A small terminal box rides on a robot's arm, with 24 V tool wiring inside. Its back and two side walls exist. This part closes the front, top and bottom, and comes off whenever a wire is changed.

Datum: the middle of the back's outer face, z toward the front. The back sheet's inner face is at z 2. The side walls' inner faces are at x ±78; they run from y -78 to +78 and end at z 109. Four hexagon pillars with M4 threads end at z 107, at x ±66, y ±64.

The box is shaken by the arm and gets spatter, grinding dust and the odd splash, but no jets. One goes on each of 1,000 robots a year.

Three open sides suggest one folded piece: a front with long top and bottom walls, held by four M4 screws in the pillars. With these out, the whole wiring space is open from three sides.

The sheet is 2 mm stainless 304, laser-cut and bent, with no paint for spatter to burn. The front's inner face rests on the pillars at z 107. Top and bottom are 155.4 mm wide, so they slide between the side walls with 0.3 mm each side, and they stop 0.3 mm short of the back.

A short tab on each side runs inside the side wall and lies against it. It lines the lid up and backs the seam. The tabs end 0.5 mm before the notched corners, and this laser-cut slit frees each bend.

There is no gasket. The seams keep out spatter and most dust, not standing water. That is why the tabs are 139 mm long. With tabs of 132 mm, each of the four corners would have an open hole of 4 x 4 mm through the front, between the end of the tab and the notched corner, and spatter and grinding dust could fly in to the terminals. The slits of 0.5 mm, like the seams of 0.3 mm, still let in some fine dust.

The part in OpenSCAD (millimetres):

```openscad
// Terminal lid.

$fn = 96;

CLEAR_4 = 4.5;
TAB = 22;

// terminal box
deep = 109;
wide = 160;
high = 156;
t = 2;

BOX_TAPS = [132, 128];

x = wide / 2 - t - 0.3;
y = high / 2 - 2 * t;
tab_x = wide / 2 - 3 * t;
tab_y = y - 2 * t - 0.5;  // a slit of 0.5 at each end of a tab frees its bend

function arc(r, from, to, n = 24) =
    [for (i = [0 : n]) let (a = from + (to - from) * i / n) [r * cos(a), r * sin(a) - 2 * t]];

// A right-angle bend of inside radius t and its flange, down from a sheet's edge:
// the edge lies along x, the sheet's top at z = 0, and y points away from the sheet.
// The bend runs on by t into the sheet and into the flange.
module fold(w, h, r) {
    rotate([90, 0, 90])
        linear_extrude(w, center = true)
            polygon(concat(
                [[-t, 0]],
                arc(2 * t, 90, 0),
                [[2 * t, -3 * t], [t, -3 * t]],
                arc(t, 0, 90),
                [[-t, -t]]
            ));
    translate([0, 2 * t, -2 * t])
        rotate([90, 0, 0])
            linear_extrude(t)
                hull() {
                    translate([-w / 2, -t])
                        square([w, t]);
                    for (side = [1, -1])
                        translate([side * (w / 2 - r), r - h])
                            circle(r);
                }
}

// Its front, top and bottom, with a tab inside each side.
module box_front() {
    half = [[x, -y], [x, -y + 2 * t], [tab_x, -y + 2 * t], [tab_x, y - 2 * t], [x, y - 2 * t], [x, y]];
    translate([0, 0, deep - t])
        linear_extrude(t)
            polygon(concat(half, [for (p = half) -p]));
    for (side = [1, -1]) {
        rotate(-90 * side)
            translate([0, tab_x, deep])
                fold(2 * tab_y, TAB - 2 * t, 3);
        rotate(90 + 90 * side)
            translate([0, y, deep])
                fold(2 * x, deep - 3 * t - 0.3, 2 * t);
    }
}

// Holes through the sheet at the corners of a rectangle.
module pierce(d, size, reach = 12) {
    for (u = [-1, 1], v = [-1, 1])
        translate([u * size[0] / 2, v * size[1] / 2, 0])
            cylinder(d = d, h = reach, center = true);
}

difference() {
    box_front();
    translate([0, 0, deep])
        pierce(CLEAR_4, BOX_TAPS);
}
```
